- One half of the overhead guide that keeps a stacker crane's mast upright; two halves meet end to end at the aisle's middle.
- It hangs under the racks' top ties (datum: their underside), which stand 100, 1,500 and 2,900 mm from the joint.
- Two rollers, 140 mm in diameter and 24 mm wide, run along it, one on each side, with 10 mm between their treads. They run from 26 to 50 mm below the ties.
- The rollers sweep the whole space beside the guide at that height, up to 145 mm from its middle.
- Side force 0.3 kN, anywhere along the length, at up to 5 m/s.
- Dry hall, 5 to 35 °C.
- 80 halves a year.

The rollers need a smooth 10 mm blade, and the ties need a flange to hold it: a T. Its web is 10 mm thick and hangs 60 mm below the ties, so it covers the rollers' full width with 10 mm to spare below. The flange is 80 mm wide and 6 mm thick, and stays 20 mm above the rollers.

Sideways stiffness comes from the flange, about 260,000 mm⁴. Over the 1,400 mm between ties, 0.3 kN bends it by about 1 mm, which the mast's guidance can stand.

Three pairs of M8 countersunk screws go up into the ties, 50 mm apart across the web. Their heads lie flush, so the rollers keep the full 20 mm of room below them.

At 240 m a year an extrusion die pays, and the extruded faces need no machining. Each half is sawn to 3 m, drilled and countersunk.

The part in CadQuery (millimetres):

```python
"""Top rail. It runs along z from the joint, with y upward from the web's lower edge: the ties' underside is at y = 60."""

import cadquery as cq

CLEARANCE = {3: 3.4, 4: 4.5, 5: 5.5, 6: 6.6, 8: 9, 10: 11, 12: 13.5, 16: 17.5}
RAIL_WEB = 10
TOP_RAIL_W = 80
TOP_RAIL_H = 60
TOP_RAIL_T = 6
TOP_RAIL_L = 3000
TIE_SCREW_M = 8
TIE_SCREWS = [(x, z) for x in (-25, 25) for z in range(100, TOP_RAIL_L, 1400)]

under = TOP_RAIL_H - TOP_RAIL_T

rail = (
    cq.Workplane("XY")
    .polyline([
        (RAIL_WEB / 2, 0),
        (RAIL_WEB / 2, under),
        (TOP_RAIL_W / 2, under),
        (TOP_RAIL_W / 2, TOP_RAIL_H),
        (-TOP_RAIL_W / 2, TOP_RAIL_H),
        (-TOP_RAIL_W / 2, under),
        (-RAIL_WEB / 2, under),
        (-RAIL_WEB / 2, 0),
    ])
    .close()
    .extrude(TOP_RAIL_L)
)

# Web to flange, then the web's lower edge, then the flange's edges
rail = (
    rail.edges("|Z")
    .edges(cq.selectors.BoxSelector(
        (-RAIL_WEB / 2 - 1, under - 1, 0),
        (RAIL_WEB / 2 + 1, under + 1, TOP_RAIL_L),
    ))
    .fillet(4)
)
rail = rail.edges("|Z").edges("<Y").fillet(2)
rail = rail.edges("|Z").edges("<X or >X").fillet(1)

# Countersunk screws into the ties, from under the flange
rail = (
    rail.copyWorkplane(cq.Workplane("XZ", origin=(0, under, 0)))
    .pushPoints(TIE_SCREWS)
    .cskHole(CLEARANCE[TIE_SCREW_M], 2.24 * TIE_SCREW_M, 90)
)

result = rail
```
